Belts run in a shallow room on each side of a robot's forearm, under a cast cover, and this part seals the joint against coolant mist and oil at 0 to 45 °C. Measured from the centre of the room's round nose, the room has a radius of 46 mm there, then runs ±43 mm wide to x = 308 with 26 mm corners; the cover's edge has a 55 mm radius at the nose and runs ±55 mm wide to x = 324 with 40 mm corners. Eight M4 screws pass through at (-50, 0), (315, 0) and at x = 45, 160 and 275 with y = ±48.5; covers come off for belt work, and 600 seals are needed a year.

The land between room and cover edge is only 9 mm wide at the nose, with a screw in the middle of it. A cord in a groove would have to dodge that screw, so I use a flat ring that covers nearly the whole land and lets the screws pass through.

NBR sheet stands the oil, and 1 mm is enough between two machined faces; I count on it being squeezed to 0.8. It is laser-cut, so the long shape needs no tool.

The outer edge lies 0.5 mm inside the cover's, which does not hide the rubber when it spreads. Rubber keeps its volume, so at 0.8 mm thick the 9 mm strip at the nose becomes 11.25 mm wide, 1.1 mm more on each side, and some 0.6 mm shows; at the far end, where the strip is 15.5 mm wide, some 1.4 mm shows. That costs looks, not sealing, and I leave the edge there, because further in it would thin the rubber outside the nose screw. The opening has a 45.5 mm radius at the nose, stays ±45.5 mm wide to x = 22, narrows to ±43 mm at x = 34 and follows the room from there. Where it narrows, up to 2.5 mm of the land stays bare, but the rubber is still at least 9 mm wide. The holes are 4.5 mm, which leaves 2.25 mm of rubber on either side of the nose screw. That is the narrowest place, and making the holes larger would cut into it.

The model, in FreeCAD:

```python
"""Cover gasket."""

import math
import FreeCAD as App
import Part
from FreeCAD import Vector

GASKET = 1
CLEARANCE = {3: 3.4, 4: 4.5, 5: 5.5, 6: 6.6, 8: 9, 10: 11, 12: 13.5, 16: 18}
BELT_COVER_RADIUS = 55
BELT_COVER_END = 324
BELT_COVER_SPOTS = [(-50, 0), (315, 0), *((x, y) for x in (45, 160, 275) for y in (-48.5, 48.5))]


def outline(points, radius):
    """A face from the corners (x, y) of its lower half, the upper half being its mirror image.

    The left end is a half circle about the origin, the corners at the right end are rounded.
    """
    end, low = points[-1]
    lower = [Vector(x, y, 0) for x, y in points[:-1]] + [Vector(end - radius, low, 0)]
    upper = [Vector(p.x, -p.y, 0) for p in reversed(lower)]
    side = low + radius
    bend = radius * math.sqrt(0.5)
    curves = [Part.LineSegment(a, b) for a, b in zip(lower, lower[1:])]
    curves += [
        Part.Arc(lower[-1], Vector(end - radius + bend, side - bend, 0), Vector(end, side, 0)),
        Part.LineSegment(Vector(end, side, 0), Vector(end, -side, 0)),
        Part.Arc(Vector(end, -side, 0), Vector(end - radius + bend, bend - side, 0), upper[0]),
    ]
    curves += [Part.LineSegment(a, b) for a, b in zip(upper, upper[1:])]
    curves.append(Part.Arc(upper[-1], Vector(points[0][1], 0, 0), lower[0]))
    return Part.Face(Part.Wire([curve.toShape() for curve in curves]))


def belt_cover_outline(inset=0):
    r, end = BELT_COVER_RADIUS - inset, BELT_COVER_END - inset
    return outline([(0, -r), (end, -r)], 40 - inset)


def round_holes(spots, d):
    return [Part.makeCylinder(d / 2, GASKET, Vector(x, y, 0)) for x, y in spots]


gasket = belt_cover_outline(0.5).extrude(Vector(0, 0, GASKET))
opening = outline([(0, -45.5), (22, -45.5), (34, -43), (308, -43)], 26).extrude(Vector(0, 0, GASKET))

result = gasket.cut([opening, *round_holes(BELT_COVER_SPOTS, CLEARANCE[4])])
Part.show(result)
```
